Three of these planet gears share the load in the first stage of a 36:1 reducer, so 1,800 are needed a year. Heights are from the shim that each one runs on.
- Sun: 12 teeth, module 0.5, 20°, profile shift +0.4, toothed from 1.3 to 8.8 mm, 13.5 mm from the planet's axis.
- Ring gear: 96 teeth, module 0.5, reference radius 24 mm, profile shifted 0.2 mm inward to 23.8 mm once fitted, toothed from 1.3 to 9.8 mm.
- Bearing: drawn-cup needle bearing 5 × 9 × 9, on a 5 mm pin.
- A thrust plate lies at 9.8 mm; leave at least 0.3 mm of free play.
- The rotor's hub, 11 mm across on the sun's axis, begins at 8.8 mm.
- Load: 0.4 kN at each mesh for 2 s, so 0.8 kN on the bearing.
- Play at each mesh: no more than 0.05 mm.
- Grease-packed.

The sun's +0.4 shift keeps its 12 teeth from being undercut. Giving the planet −0.4 keeps the centre distance at 13.5 mm, and 42 teeth fit between sun and ring.

The bearing is 9 mm long, but teeth that long would run into the rotor's hub, since the tips reach within 2.7 mm of the sun's axis. So the teeth are 6 mm wide and end 1.1 mm short of it, or 0.7 mm when the gear is up against the thrust plate. A plain hub, 12 mm across and 9.4 mm long, carries the rest of the bearing and stays 2 mm clear of the rotor's hub on the radius. It stands 0.2 mm proud of the needle cup at both ends, so the gear and not the cup rubs on shim and thrust plate.

I turn and hob it in 16MnCr5, case-harden it, and grind the bore to N6, 8.984 to 8.993 mm, for the cup's press fit; the 8.98 mm drawn is 0.004 mm too tight. The teeth are 0.04 mm thin, which gives the play at each mesh.

CAD program (build123d, mm):

```python
"""First planet."""

import math
from collections import namedtuple
from build123d import *

RING_PRESS = 0.02  # how much the needle cup is over its bore as drawn; N6 is 0.007 to 0.016
NEEDLE_BEARING = (5, 9, 9)
Gear = namedtuple("Gear", "module teeth shift")
FIRST_SUN = Gear(0.5, 12, 0.4)
FIRST_PLANET = FIRST_SUN._replace(teeth=42, shift=-FIRST_SUN.shift)
FIRST_FACE = 6
PRESSURE_ANGLE = 20
BACKLASH = 0.04  # play at each mesh, all taken off the planet's teeth
TOOTH_EDGE = 0.2
PLANET_HUB_D, CUP_SUNK = 12, 0.2  # the first planet's hub stands proud of its needle bearing
PLANET_HUB_H = NEEDLE_BEARING[2] + 2 * CUP_SUNK


def polar(radius, angle):
    return radius * math.cos(math.radians(angle)), radius * math.sin(math.radians(angle))


def chamfered(corners):
    """The points of a section, with its chamfers cut."""
    points = []
    for k, corner in enumerate(corners):
        here = corner[:2]
        if len(corner) == 2:
            points.append(here)
            continue
        for other in (corners[k - 1][:2], corners[(k + 1) % len(corners)][:2]):
            share = corner[2] / math.dist(here, other)
            points.append(tuple(a + (b - a) * share for a, b in zip(here, other)))
    return points


def section(corners):
    with BuildSketch(Plane.XZ, mode=Mode.PRIVATE) as sketch:
        Polygon(*chamfered(corners), align=None)
    return sketch.sketch


def gear_r(gear, modules):
    """The radius so many modules above the teeth's reference line: 1 at a tip, -1.25 at a root."""
    return gear.module * (gear.teeth / 2 + gear.shift + modules)


def base_r(gear):
    return gear.module * gear.teeth / 2 * math.cos(math.radians(PRESSURE_ANGLE))


def flank(gear, radius, thinning):
    """Half the angle of an involute tooth at that radius."""
    involute = lambda angle: math.tan(angle) - angle
    pressure = math.radians(PRESSURE_ANGLE)
    thickness = gear.module * (math.pi / 2 + 2 * gear.shift * math.tan(pressure)) - thinning
    return math.degrees(thickness / (gear.module * gear.teeth) + involute(pressure) - involute(math.acos(min(base_r(gear) / radius, 1))))


def gear_outline(gear, root_r, flank_from, flank_to, tip_r, thinning=0, turn=0):
    """Spur teeth with one on +x: involute flanks, joined by arcs through root and tip. A ring gear's gaps have the shape of such teeth."""
    radii, step, edges = (flank_from, (flank_from + flank_to) / 2, flank_to), 360 / gear.teeth, []
    for k in range(gear.teeth):
        middle = turn + k * step
        rising, falling = ([polar(r, middle + side * flank(gear, r, thinning)) for r in radii] for side in (-1, 1))
        root = (falling[0], polar(root_r, middle + step / 2), polar(flank_from, middle + step - flank(gear, flank_from, thinning)))
        edges += [Edge.make_three_point_arc(*points) for points in (rising, (rising[-1], polar(tip_r, middle), falling[-1]), falling[::-1], root)]
    return Face(Wire(edges))


def outer_teeth(gear, thinning=0):
    return gear_outline(gear, gear_r(gear, -1.25), max(base_r(gear), gear_r(gear, -0.8)), gear_r(gear, 1.1), gear_r(gear, 1.1), thinning)


bore, hub, tip, step = (NEEDLE_BEARING[1] - RING_PRESS) / 2, PLANET_HUB_D / 2, gear_r(FIRST_PLANET, 1), (PLANET_HUB_H - FIRST_FACE) / 2
with BuildPart() as gear:
    revolve(section([(bore, 0, TOOTH_EDGE), (hub, 0, TOOTH_EDGE), (hub, step), (tip, step, TOOTH_EDGE), (tip, step + FIRST_FACE, TOOTH_EDGE), (hub, step + FIRST_FACE),
                     (hub, PLANET_HUB_H, TOOTH_EDGE), (bore, PLANET_HUB_H, TOOTH_EDGE)]), Axis.Z)
    extrude(outer_teeth(FIRST_PLANET, BACKLASH), PLANET_HUB_H, dir=(0, 0, 1), mode=Mode.INTERSECT)

result = gear.part
```
